A drone's motor has to sit level on top of a round arm. This part is the upper half of the clamp that holds it there.

Datum: the arm's axis below the motor's centre; x along the arm, z up.

- Arm: tube 50 mm across, ending at x = 32.
- Motor: flat round foot, 72 mm wide, at z = 31. Its four M4 threads, 10 mm deep, open downward on a 45 mm circle, at 45 degrees to the arm; M4 x 12 screws are used.
- Lower clamp half: four M4 x 20 screws come up from z = -9 at (±20, ±30).
- The clamp must grip a tube at the large end of its tolerance as well as at the small end.
- Loads: 200 N of lift and 8 N m of torque about the upright axis.
- Spray, dust and vibration.

Eight hundred are made each year.

The shape is the same all along the arm, so I have it extruded in 6063-T6 and saw off 64 mm lengths. Only the holes are left to machine, which suits 800 a year.

The profile has a half-round seat of 25 mm radius, two lugs 69 mm apart over their outsides, a 46 mm waist and a flat top 60 mm wide. It stops 0.5 mm above the tube's middle, so the lower half closes on the tube before the lugs meet. The clamp screws' threads run up through the lugs.

The motor's screws go in from the tube's side before the saddle is laid on the arm. Their heads sit in 8 mm bores against a seat at z = 26.5, which leaves 4.5 mm of metal to clamp and 7.5 mm of thread in the motor. Once the saddle is on, the tube lies just under the heads, so a loose screw cannot fall out.

The part in CadQuery (millimetres):

```python
"""Motor saddle."""

from math import cos, radians, sin
import cadquery as cq

CLEAR = {3: 3.4, 4: 4.5, 6: 6.6, 8: 8.5}
TUBE_D = 50
MOUNT_LENGTH = 64
MOUNT_WIDTH = 69
MOUNT_HEIGHT = 31
MOUNT_GAP = 0.5
SADDLE_LUG = 13
SADDLE_WAIST = 46
SADDLE_TOP = 60
SADDLE_RIM = 4
MOUNT_SCREWS = [(x, y) for x in (-20, 20) for y in (-30, 30)]
MOTOR_PCD, MOTOR_SCREW_SEAT, MOTOR_SCREW_BORE = 45, 26.5, 8
MOTOR_SCREWS = [(MOTOR_PCD / 2 * cos(radians(a)), MOTOR_PCD / 2 * sin(radians(a))) for a in (45, 135, 225, 315)]


def both_sides(points):
    """An outline from its half at +x."""
    return [*points, *[(-x, y) for x, y in reversed(points)]]


def holes(places, d, start, end):
    """Round holes along z."""
    return cq.Workplane("XY", origin=(0, 0, start)).pushPoints(places).circle(d / 2).extrude(end - start)


def saddle_body():
    half = [(MOUNT_WIDTH / 2, MOUNT_GAP), (MOUNT_WIDTH / 2, SADDLE_LUG), (SADDLE_WAIST / 2, SADDLE_LUG + 5),
            (SADDLE_WAIST / 2, MOUNT_HEIGHT - SADDLE_RIM - 3), (SADDLE_TOP / 2, MOUNT_HEIGHT - SADDLE_RIM), (SADDLE_TOP / 2, MOUNT_HEIGHT)]
    tube = cq.Workplane("YZ").circle(TUBE_D / 2).extrude(MOUNT_LENGTH / 2, both=True)
    return (
        cq.Workplane("YZ")
        .polyline(both_sides(half))
        .close()
        .extrude(MOUNT_LENGTH / 2, both=True)
        .edges("|X")
        .fillet(1.5)
        .cut(tube)
    )


saddle = (
    saddle_body()
    .cut(holes(MOUNT_SCREWS, 4, 0, MOUNT_HEIGHT - SADDLE_RIM - 8))
    .cut(holes(MOTOR_SCREWS, CLEAR[4], 0, MOUNT_HEIGHT))
    .cut(holes(MOTOR_SCREWS, MOTOR_SCREW_BORE, 0, MOTOR_SCREW_SEAT))
)

result = saddle
```
